The rear wall of a sheet-steel case carries mains sockets, and each of its two upper corners needs a piece that ties the wall's top flange to its side flange, so that the wall doesn't flex when a plug is pulled out with up to about 60 N. Both flanges are 1 mm steel at right angles, reach 15 mm forward from the wall's outer face, are flat from 2 mm on, and stop 1 mm short of the corner where their inner faces would meet. The piece must lie inside them, because a cover slides over the outside, and a socket housing leaves 6 mm of room under the top flange and 7 mm beside the side flange; 20,000 are needed a year, for dry indoor use.

The two flanges don't touch, so each bends alone when the wall is pulled. A plain L across the gap joins them into a stiff corner.

I make it of 1 mm DC01, like the flanges, so that it spot-welds to them evenly and is painted with the case. It is 12 wide, which fits the 13 mm flat of the flanges and keeps off the bend at their root. Each leg is 30 long. After the outer bend radius of 2, about 28 mm lies flat on the flange, enough for two spot welds well apart.

The free corners are rounded to 2 mm. The piece is symmetrical, so one stamping serves left and right. It is trimmed on the strip, one leg is wiped up, and it is cut off. At 1 mm thick it stays well clear of the socket housing.

The part in build123d (millimetres):

```python
"""Corner angle.

The origin is the L's outside corner, midway across its width; the legs run along +x and +z.
In the case that point lies 8.5 forward of the wall's outer face, and the piece is turned so that one leg runs inward and the other down.
"""

from build123d import *

SHEET_T = 1  # like the flanges
FLANGE_R = 2
ANGLE_LEG, ANGLE_W = 30, 12


def strip_section(plane, points, t, radius):
    """The edge of a bent strip t thick, whose middle runs through the points."""
    with BuildSketch(plane) as section:
        with BuildLine():
            FilletPolyline(*points, radius=radius + t / 2)
        trace(line_width=t)
    return section.sketch


t = SHEET_T
with BuildPart() as angle:
    extrude(strip_section(Plane.XZ, [(ANGLE_LEG, t / 2), (t / 2, t / 2), (t / 2, ANGLE_LEG)], t, t), ANGLE_W / 2, both=True)
    fillet(angle.edges().filter_by(Axis.Z).group_by(Axis.X)[-1] + angle.edges().filter_by(Axis.X).group_by(Axis.Z)[-1], FLANGE_R)

result = angle.part
```
